- Fixed outer body of a robot-joint reducer; 5,000 a year.
- Heights run from the robot housing's face toward the arm.
- Housing: 160 H7 bore, 25 mm deep; sixteen M8 holes on a 175 mm circle, screws entering from the arm's side. The fit must be oil-tight, with a 3.5 mm O-ring cord, and come free by hand tools when rusted.
- Forty loose pins, 6 × 19.8 mm, turn upright on a 132 mm circle, centred at +12. Together they carry 409 N m, five times that in emergencies.
- Two bearing outer rings, 146 × 126 × 11 mm, cover the pins' ends: one from +22 up, one from +1 down, with a 1 mm spacer above the lower. Each carries 12 kN radially.
- A seal, 154 mm outside, sits from +39 to +47.
- The arm's face turns at +55 and needs 6 mm of air.

The pins must share one axis with both bearings, so one body carries them all. Ductile iron is sand cast for the stepped ring, then turned and ground.

Each pin lies in a half-round groove of 6.006 mm, open to a 132 mm bore, so half of it stands out to work. The grooves are reamed small and form-ground. They run straight through between two shoulders 20 mm apart, which leaves the pins 0.2 mm of end play.

The flange is 190 mm across and 24 mm thick. It surrounds the pins where they push outward, with 14 mm of iron between groove and bolt hole. The bearing seats are 145.955 mm, for a press fit.

A groove 5 mm wide and 2.7 mm deep in the rear spigot squeezes the O-ring cord by about 0.8 mm. Two M8 threads open at the flange's rear face, so jacking screws push on the housing. The top edge at +48 leaves 7 mm to the arm.

CAD program (FreeCAD, mm):

```python
"""Case. Heights are counted from the reducer's rear face; the housing's face, the brief's zero, is at z = 21."""

import math
import FreeCAD as App
import Part
from FreeCAD import Vector

EDGE = 0.8  # chamfer of the case's outer edges
LEAD = 0.5  # chamfer of bores, holes and shaft ends
BREAK = 0.3  # chamfer of small edges
DRILL_POINT = 140
PINS = 40
PIN_D = 6
PIN_CIRCLE_R = 66
STAGE_Z, STAGE_W = 33, 20  # middle and width of the room between the main bearings
STAGE_LOW, STAGE_HIGH = STAGE_Z - STAGE_W / 2, STAGE_Z + STAGE_W / 2
FLANGE_D, FLANGE_LOW, FLANGE_HIGH = 190, 21, 45
SPIGOT_D, CASE_LOW, CASE_HIGH = 160, 8, 69
BOLTS, BOLT_CIRCLE_R, BOLT_HOLE_D, BOLT_LEAD = 16, 87.5, 9, 0.4
BOLT_PITCH = 360 / BOLTS
JACK_ANGLE, JACK_CLEAR_D, JACK_CLEAR_DEPTH = -1.5 * BOLT_PITCH, 8.5, 10
JACK_M = 8
CASE_PIN_ANGLE, CASE_PIN_D = 7.5 * BOLT_PITCH, 7
CASE_PIN_DEPTH = 12
O_RING_LOW, O_RING_W, O_RING_D = 11, 5, 154.6  # groove for the joint's O-ring, AS568-258
GROOVE_D = PIN_D + 0.006  # the pins turn in their grooves; these are reamed small, and form-ground by an outside gear grinder
MAIN_OD = 146
MAIN_SEAT_D = MAIN_OD - 0.045  # 146 N6
SEAT_CORNER_R = 0.4  # at most: the grinding wheel's corner, which the spacer and the rings' chamfers clear
SEAL_OD, SEAL_HIGH = 154, 68
SEAL_W = 8
SEAL_SEAT_D = SEAL_OD


def polar(radius, angle):
    return Vector(radius * math.cos(math.radians(angle)), radius * math.sin(math.radians(angle)), 0)


BOLT_POINTS = [polar(BOLT_CIRCLE_R, k * BOLT_PITCH) for k in range(BOLTS)]
JACK_POINTS = [polar(BOLT_CIRCLE_R, JACK_ANGLE + half) for half in (0, 180)]
CASE_PIN_POINT = polar(BOLT_CIRCLE_R, CASE_PIN_ANGLE)
PIN_POINTS = [polar(PIN_CIRCLE_R, k * 360 / PINS) for k in range(PINS)]


def point_length(d, angle=DRILL_POINT):
    return d / 2 / math.tan(math.radians(angle / 2))


def turned(outline):
    """A solid of revolution about z. Each corner is (radius, z) or (radius, z, chamfer)."""
    points = [Vector(r, 0, z) for r, z in chamfered(outline)]
    section = Part.Face(Part.makePolygon(points + points[:1]))
    return section.revolve(Vector(0, 0, 0), Vector(0, 0, 1), 360)


def chamfered(outline):
    """The outline's points, with each chamfer cut off its corner."""
    points = []
    for k, corner in enumerate(outline):
        if len(corner) == 2:
            points.append(corner)
            continue
        for other in (outline[k - 1], outline[(k + 1) % len(outline)]):
            share = corner[2] / math.dist(corner[:2], other[:2])
            points.append((corner[0] + share * (other[0] - corner[0]), corner[1] + share * (other[1] - corner[1])))
    return points


def bore(d, mouth, end, lead=LEAD, far_lead=0.0, point=False):
    """The room of a hole along z, from its chamfered mouth to a floor, a drill's point or a second mouth."""
    r, way = d / 2, math.copysign(1, end - mouth)
    near = [(r + lead, mouth), (r, mouth + way * lead)] if lead else [(r, mouth)]
    far = [(r, end - way * far_lead), (r + far_lead, end)] if far_lead else [(r, end)]
    return turned([(0, mouth), *near, *far, (0, end + way * point * point_length(d))])


def copies(tool, points):
    return [tool.translated(p) for p in points]


def circles_at(part, radius, z):
    return [
        edge for edge in part.Edges
        if isinstance(edge.Curve, Part.Circle)
        and math.isclose(edge.Curve.Radius, radius, abs_tol=1e-5)
        and math.isclose(edge.CenterOfMass.z, z, abs_tol=1e-5)
    ]


def case_outline():
    spigot, flange, seat, seal = SPIGOT_D / 2, FLANGE_D / 2, MAIN_SEAT_D / 2, SEAL_SEAT_D / 2
    return [
        (seat, CASE_LOW, LEAD), (spigot, CASE_LOW, EDGE),
        (spigot, O_RING_LOW), (O_RING_D / 2, O_RING_LOW), (O_RING_D / 2, O_RING_LOW + O_RING_W), (spigot, O_RING_LOW + O_RING_W),
        (spigot, FLANGE_LOW), (flange, FLANGE_LOW, EDGE), (flange, FLANGE_HIGH, EDGE), (spigot, FLANGE_HIGH),
        (spigot, CASE_HIGH, EDGE), (seal, CASE_HIGH, BREAK), (seal, SEAL_HIGH - SEAL_W), (seat, SEAL_HIGH - SEAL_W, LEAD),
        (seat, STAGE_HIGH), (PIN_CIRCLE_R, STAGE_HIGH), (PIN_CIRCLE_R, STAGE_LOW), (seat, STAGE_LOW),
    ]


case = turned(case_outline())
case = case.makeFillet(SEAT_CORNER_R, [edge for z in (STAGE_LOW, STAGE_HIGH) for edge in circles_at(case, MAIN_SEAT_D / 2, z)])
case = case.cut(copies(bore(GROOVE_D, STAGE_LOW, STAGE_HIGH, BREAK), PIN_POINTS))
case = case.cut(copies(bore(BOLT_HOLE_D, FLANGE_LOW, FLANGE_HIGH, BOLT_LEAD, BOLT_LEAD), BOLT_POINTS))
case = case.cut(copies(bore(JACK_CLEAR_D, FLANGE_HIGH, FLANGE_HIGH - JACK_CLEAR_DEPTH, BOLT_LEAD, point=True), JACK_POINTS))
case = case.cut(copies(bore(JACK_M, FLANGE_LOW, FLANGE_HIGH, BREAK), JACK_POINTS))
case = case.cut(bore(CASE_PIN_D, FLANGE_HIGH, FLANGE_HIGH - CASE_PIN_DEPTH, BREAK, point=True).translated(CASE_PIN_POINT))

result = case.removeSplitter()
Part.show(result)
```
